A small crawling toy needs grip on a smooth table, and this ring gives it: about 0.4 N of thrust under up to 4 N of load, with about 80 mm of travel for each turn. It fits a hard plastic hub. From the wheel's outer face inwards, the hub has a flange of 20.8 mm to 1.2 mm deep, a seat of 20.2 mm to 5.8 mm, and a bead of 21.4 mm to 7 mm, where the rim ends; the rim is 1 mm thick. Two ribs on the seat, 2 mm wide and 0.5 mm high, are there to turn it. A drive band passes the tyre's edge 8.5 mm from the outer face. Yearly need: 200,000, fitted by hand at the works.

Travel sets the diameter: 26 mm rolls 82 mm a turn. I mould it in TPE, which grips a table and stretches enough to pass over the bead.

The bore is 19.8 mm on a 20.2 mm seat, so it sits 2% stretched. That alone could creep round under drive, so two slots take the hub's ribs. A groove takes the bead, and behind it an inner wall closes over the rim's end, down to the rim's inner diameter. The width is 8 mm, which stays 0.5 mm clear of the band.

The tread is three rows of 54 blocks, the middle row staggered, with cuts 0.3 mm deep and two ring grooves 0.4 mm deep. They are so shallow that the soft tyre strips out of the mould without slides. Slanted cuts carry the pattern over the outer sidewall, and the shoulders are rounded by 1 mm.

The part in FreeCAD (millimetres):

```python
"""Tyre. It is stretched over the rim's bead, and its inner wall closes behind the rim."""

import FreeCAD as App
import Part
from FreeCAD import Vector
import math

WHEEL_D, WHEEL_W = 26, 8
HUB_FACE_D, HUB_SEAT_D, HUB_FACE_T, HUB_RIM_T, HUB_RIM_L = 20.8, 20.2, 1.2, 1, 7
BEAD_D, BEAD_W = 21.4, 1.2  # round the rim's inner end: it lies in a groove of the tyre and keeps it on
TYRE_SHOULDER = 1
TYRE_STRETCH = 0.4  # the bore is moulded 2% under its seat
KEYS, KEY_W, KEY_H = 2, 2, 0.5  # ribs on the rim that key into the tyre
TREADS, TREAD_GAP, TREAD_CUT = 54, 0.5, 0.3
TREAD_RIB_W, TREAD_RING_W, TREAD_DEPTH = 1.8, 0.6, 0.4
SIPE_R, SIPE_L, SIPE_W, SIPE_SLANT, SIPE_DEPTH = 11.8, 1.5, 0.4, -35, 0.3  # each gap of the tread runs on, slanted, over the sidewall

ORIGIN, AXIS_Z = Vector(0, 0, 0), Vector(0, 0, 1)


def polar(shape, count, start=0):
    return [shape.rotated(ORIGIN, AXIS_Z, start + i * 360 / count) for i in range(count)]


def polyline(*points):
    return Part.makePolygon([Vector(x, 0, z) for x, z in points]).Edges


def shoulder_arc(x, z, start, end):
    """Quarter round about (x, z), between two angles in degrees."""
    points = []
    for angle in (start, (start + end) / 2, end):
        a = math.radians(angle)
        points.append(Vector(x + TYRE_SHOULDER * math.cos(a), 0, z + TYRE_SHOULDER * math.sin(a)))
    return Part.Arc(*points).toShape()


def tyre_keys():
    length = HUB_RIM_L - HUB_FACE_T
    key = Part.makeBox(2 * KEY_H, KEY_W, length, Vector(HUB_SEAT_D / 2 - KEY_H, -KEY_W / 2, -HUB_RIM_L))
    key = key.makeFillet(0.2, [e for e in key.Edges if abs(e.BoundBox.ZLength - length) < 0.01])
    return polar(key, KEYS)


r, bore, lip, mid = WHEEL_D / 2, (HUB_SEAT_D - TYRE_STRETCH) / 2, HUB_SEAT_D / 2 - HUB_RIM_T, -WHEEL_W / 2
shoulder_w, keys = (WHEEL_W - TREAD_RIB_W) / 2 - TREAD_RING_W, tyre_keys()
shoulder_x, groove_x = r - TYRE_SHOULDER, r - TREAD_DEPTH
rib_low, rib_high = mid - TREAD_RIB_W / 2, mid + TREAD_RIB_W / 2

section = polyline(
    (shoulder_x, 0), (HUB_FACE_D / 2, 0), (HUB_FACE_D / 2, -HUB_FACE_T), (bore, -HUB_FACE_T), (bore, BEAD_W - HUB_RIM_L),
    (BEAD_D / 2, BEAD_W - HUB_RIM_L), (BEAD_D / 2, -HUB_RIM_L), (lip, -HUB_RIM_L), (lip, -WHEEL_W), (shoulder_x, -WHEEL_W))
section.append(shoulder_arc(shoulder_x, TYRE_SHOULDER - WHEEL_W, -90, 0))
section += polyline(
    (r, TYRE_SHOULDER - WHEEL_W),
    (r, rib_low - TREAD_RING_W), (groove_x, rib_low - TREAD_RING_W), (groove_x, rib_low), (r, rib_low),
    (r, rib_high), (groove_x, rib_high), (groove_x, rib_high + TREAD_RING_W), (r, rib_high + TREAD_RING_W),
    (r, -TYRE_SHOULDER))
section.append(shoulder_arc(shoulder_x, -TYRE_SHOULDER, 0, 90))
tyre = Part.Face(Part.Wire(section)).revolve(ORIGIN, AXIS_Z, 360)
tyre = tyre.cut(keys)

for z, width, start in ((0, shoulder_w, 0), (rib_high, TREAD_RIB_W, 180 / TREADS), (shoulder_w - WHEEL_W, shoulder_w, 0)):
    # three rows of tread blocks
    gap = Part.makeBox(2 * TREAD_CUT, TREAD_GAP, width, Vector(r - TREAD_CUT, -TREAD_GAP / 2, z - width))
    tyre = tyre.cut(polar(gap, TREADS, start))

sipe = Part.makeBox(SIPE_L, SIPE_W, SIPE_DEPTH, Vector(-SIPE_L / 2, -SIPE_W / 2, -SIPE_DEPTH))
sipe = sipe.rotated(ORIGIN, AXIS_Z, SIPE_SLANT).translated(Vector(SIPE_R, 0, 0))
tyre = tyre.cut(polar(sipe, TREADS, 360 / TREADS / 3))

result = tyre.removeSplitter()
Part.show(result)
```
